Two wire loops carry a portable case, and this part joins them through a plastic hand grip, 20 mm wide, that is moulded round it. With x = 0 at the grip's middle and z = 0 on the case's top, each loop's 3.2 mm bar must slide freely from x = ±52.5 at rest to a stop at about x = ±66; there it pulls 185 N down and 132 N outward. The loops' legs leave 23.3 mm between them, the grip lies on the case when let go, the mould needs something to hold this part by at both ends, and 3,000 are made a year.

A bar sliding on bare nylon would wear it, so the steel lines the middle 14 mm of the slot's width as well as joining the two ends. I use 1.2 mm DC01, 14 mm wide, cut by laser, formed on the multi-slide and nickel plated. The outward pull alone gives 132 / (14 × 1.2) = 8 MPa; the grip round it supplies the depth for bending.

Each end is folded back into an eye 3.8 mm high and 17.6 mm long, which leaves the bar 0.6 mm of play. The eye's round outer end is the stop. The tip is turned up at the inner end and leaves a gap of 0.9 mm, too small for the bar to escape. It is also widened to 21 mm, so that it shows at both sides of the grip and the mould's slides can hold it. The tightest inside radius is 0.6 mm, half the sheet. Between the eyes the strap arches at 520 mm, which lifts the grip's middle off the case.

The part in CadQuery (millimetres):

```python
"""Grip strap. The grip's steel core. Each end is folded back round a loop's bar, and its wide tip is turned up to close the eye."""

import math

import cadquery as cq

ARCH_R, ARCH_ANGLE, CROWN_Z = 520, 5.2, 10.6  # the strap's underside between the eyes: an arc that runs on straight at both ends
BASE_H = 6.2
SLOT_IN, SLOT_OUT, SLOT_H = 3.5, 21.1, 3.8  # the slot's ends, beyond the arc
STRAP_T, STRAP_W, LIP_R, LIP_GAP = 1.2, 14, 0.6, 0.9
LIP_L, LIP_W = 2.8, 21  # the strap's wide tips show in the grip's sides
SIN, COS = math.sin(math.radians(ARCH_ANGLE)), math.cos(math.radians(ARCH_ANGLE))
ARCH_Z = CROWN_Z - ARCH_R
SLOT = cq.Plane(
    origin=(ARCH_R * SIN, 0, ARCH_Z + ARCH_R * COS), xDir=(COS, 0, -SIN), normal=(0, -1, 0)
)  # x runs along the slot, y = 0 is its roof


def eye(width):
    """The strap that lines the slot, from the end of the arc round to its tip."""
    bend_x = SLOT_OUT - SLOT_H / 2
    return (
        cq.Workplane(SLOT)
        .lineTo(bend_x, 0)
        .threePointArc((SLOT_OUT, -SLOT_H / 2), (bend_x, -SLOT_H))
        .lineTo(SLOT_IN + LIP_R, -SLOT_H)
        .tangentArcPoint((SLOT_IN, -SLOT_H + LIP_R), relative=False)
        .lineTo(SLOT_IN, -LIP_GAP)
        .lineTo(SLOT_IN - STRAP_T, -LIP_GAP)
        .lineTo(SLOT_IN - STRAP_T, -SLOT_H + LIP_R)
        .tangentArcPoint((SLOT_IN + LIP_R, -SLOT_H - STRAP_T), relative=False)
        .lineTo(bend_x, -SLOT_H - STRAP_T)
        .threePointArc((SLOT_OUT + STRAP_T, -SLOT_H / 2), (bend_x, STRAP_T))
        .lineTo(0, STRAP_T)
        .close()
        .extrude(width / 2, both=True)
    )


lip_zone = (
    cq.Workplane(SLOT)
    .moveTo(0, -BASE_H)
    .rect(SLOT_IN - STRAP_T + LIP_L, BASE_H, centered=False)
    .extrude(LIP_W / 2, both=True)
)
end = eye(STRAP_W).union(eye(LIP_W).intersect(lip_zone))

top_r = ARCH_R + STRAP_T
arch = (
    cq.Workplane("XZ")
    .moveTo(-ARCH_R * SIN, ARCH_Z + ARCH_R * COS)
    .threePointArc((0, CROWN_Z), (ARCH_R * SIN, ARCH_Z + ARCH_R * COS))
    .lineTo(top_r * SIN, ARCH_Z + top_r * COS)
    .threePointArc((0, CROWN_Z + STRAP_T), (-top_r * SIN, ARCH_Z + top_r * COS))
    .close()
    .extrude(STRAP_W / 2, both=True)
)

result = arch.union(end).union(end.mirror("YZ"))
```
